Background: a drone's folding arm is locked open by a hand lever, which forces a steel roller into a groove of the fixed hinge. Datum: the lever's pivot centre, x along the arm, y toward the lever's outside.

- Pivot pin 10 mm, across a 38 mm wide slot in the arm's socket.
- Roller 10 mm in diameter, at x 41, y 25. It runs in two fixed cheeks, 62 mm apart inside, and is loaded with 1.3 kN.
- The socket's side face lies at y 30 from x 86 on; the shut lever rests on it. Toward the pivot the socket's edge falls to about y 12 at x 54 and y 10 at x 0.
- Opens by 14°, then stops against a 4 mm cross pin at x 20, y 3.5.
- A torsion spring round the pivot, 14.2 mm in diameter and 12.8 mm long, pushes it open.
- A sensor in the side face at x 112 needs a 6 x 3 mm magnet opposite.
- A catch hooks over one edge at x 130 to 140, 10 mm from the middle plane, and at most 8.3 mm above the side face.
- Worked by hand with up to 100 N. 4,000 a year.

The roller's load and the hand's load meet in one piece that is wide at one end and slim at the other. Forged 6061-T6 suits that shape at 4,000 a year; the faces, bores and outline are then milled.

Round the roller the lever is a block 56 mm tall, which supports the roller to within 3 mm of each cheek, so it is hardly bent. Below that, a 37.6 mm hub enters the socket's 38 mm slot. A 14 mm slot through the hub takes the spring.

The block tapers to a 20 mm wide handle, which puts its edge where the catch hooks. The handle is about 7 mm thick: 100 N at its end gives 9.6 N m at the block, near 50 MPa. Its tip turns outward and leaves a 12 mm gap for fingers.

A short finger on the hub meets the cross pin at 14°. The handle touches the socket on a small raised pad only, and the magnet sits flush in the face beside it, 1 mm from the sensor.

CAD program (CadQuery, mm):

```python
"""Lock lever. A finger under the stop pin ends its swing. The origin is the arm's hinge pin; the lever's pivot lies at x -66, y 15.8."""

import math
import cadquery as cq

LEAD_IN = 0.4
ARM_OFFSET = 16
SOCKET_R = 30
FORK_Z = 19
ROLLER_R = 48
ROLLER_ANGLE = 121.5
LEVER_PIN_D, LEVER_HALF, LEVER_HUB, LEVER_GRIP, LEVER_SLOT, LEVER_END = 10, 28, FORK_Z - 0.2, 10, 7, 112
LEVER_TAPER, LEVER_STEP = (-14, 16), [(-90, 25), (-13, 30.5, 10), (18, 48)]  # from the block to the grip; where the hub, inside the socket, meets the block
LEVER_RANGE = 14  # the roller is free from 13, and the stop acts before the lever of a front arm meets the drone's nose cover
STOP_D = 4
STOP_R = 20
STOP_ANGLE = 10
SPRING_SEAT = (16, 14)
SWITCH_X = 46
MAGNET = (6, 3)


def polar(r, angle, about=(0, 0)):
    return about[0] + r * math.cos(math.radians(angle)), about[1] + r * math.sin(math.radians(angle))


def corner(before, at, after, r):
    """Where an arc of radius r leaves the line into a corner, its middle, and where it joins the line out of it."""
    a, b = (before - at).normalized(), (after - at).normalized()
    half = a.getAngle(b) / 2
    return at + a * (r / math.tan(half)), at + (a + b).normalized() * (r / math.sin(half) - r), at + b * (r / math.tan(half))


def rounded(plane, points):
    """A closed outline on a workplane, through corners (x, y) or (x, y, radius)."""
    spots = [cq.Vector(p[0], p[1]) for p in points]
    outline = plane
    for k, p in enumerate(points):
        turn = corner(spots[k - 1], spots[k], spots[(k + 1) % len(spots)], p[2]) if len(p) > 2 else (spots[k],)
        outline = outline.lineTo(turn[0].x, turn[0].y) if k else outline.moveTo(turn[0].x, turn[0].y)
        if len(turn) > 1:
            outline = outline.threePointArc(turn[1], turn[2])
    return outline.close()


def pin_hole(at, d, half, lead):
    """The cutter for a hole along z, from -half to half, with a lead-in at both ends."""
    r = d / 2
    return (
        cq.Workplane("XZ")
        .polyline([(0, -half), (r + lead, -half), (r, lead - half), (r, half - lead), (r + lead, half), (0, half)])
        .close()
        .revolve(360, (0, 0, 0), (0, 1, 0))
        .translate((*at, 0))
    )


def both_sides(points):
    """An outline from the (x, y) of its left half."""
    return [*points, *[(p[0], -p[1], *p[2:]) for p in points[::-1]]]


ROLLER = polar(ROLLER_R, ROLLER_ANGLE)
LEVER_PIN = polar(-ROLLER_R, ROLLER_ANGLE - 90, ROLLER)
LEVER_INSIDE = ARM_OFFSET + SOCKET_R + 1


def lever_side():
    """The lever seen from outside: a tall block that tapers to the grip."""
    start, end = LEVER_TAPER
    return both_sides([(-100, LEVER_HALF), (start, LEVER_HALF), (end, LEVER_GRIP, 6), (LEVER_END + 20, LEVER_GRIP)])


rest, finger = ARM_OFFSET + SOCKET_R, STOP_ANGLE - LEVER_RANGE


def at_finger(r, s):
    return polar(s, finger - 90, polar(r, finger, LEVER_PIN))


profile = [
    (*at_finger(STOP_R + 2.5, STOP_D / 2), 1),
    (*at_finger(STOP_R + 2.5, 7), 3),
    (*polar(11.2, 235, LEVER_PIN), 8.8),
    (*polar(11.2, 161, LEVER_PIN), 8.8),
    (ROLLER[0] - 4.5, ROLLER[1] + 9.5, 12),
    (14, rest + 8.5, 40),
    (76, rest + 7.5, 60),
    (LEVER_END, rest + 18, 2.5),
    (LEVER_END + 1, rest + 12, 2.5),
    (76, rest + 1.5, 6),
    (70, rest, 3),
    (62, rest, 3),
    (56, LEVER_INSIDE, 6),
    (18, LEVER_INSIDE, 14),
    (ROLLER[0] + 8, ROLLER[1] - 8.5, 12),
    (*polar(STOP_R - 2.8, STOP_ANGLE + 10, LEVER_PIN), 2.2),
    (*at_finger(STOP_R - 2.8, STOP_D / 2), 2.2),
]
lever = rounded(cq.Workplane("XY").workplane(offset=-LEVER_HALF), profile).extrude(2 * LEVER_HALF)
lever = lever.intersect(rounded(cq.Workplane("XZ"), lever_side()).extrude(-100))

step = rounded(
    cq.Workplane("XY").workplane(offset=LEVER_HUB),
    [*LEVER_STEP, (LEVER_STEP[-1][0], 0), (LEVER_STEP[0][0], 0)],
).extrude(LEVER_HALF - LEVER_HUB)
lever = lever.cut(step).cut(step.mirror("XY"))

slot = (
    cq.Workplane("XY")
    .box(90, LEVER_PIN[1] + SPRING_SEAT[1], 2 * LEVER_SLOT, centered=(False, False, True))
    .translate((-90, 0, 0))
)
lever = lever.cut(slot)

for at, z in ((LEVER_PIN, LEVER_HUB), (ROLLER, LEVER_HALF)):
    lever = lever.cut(pin_hole(at, LEVER_PIN_D, z, LEAD_IN))

magnet = cq.Workplane("XZ", origin=(SWITCH_X, LEVER_INSIDE, 0)).circle((MAGNET[0] + 0.1) / 2).extrude(-MAGNET[1])
lever = lever.cut(magnet)

result = lever
```
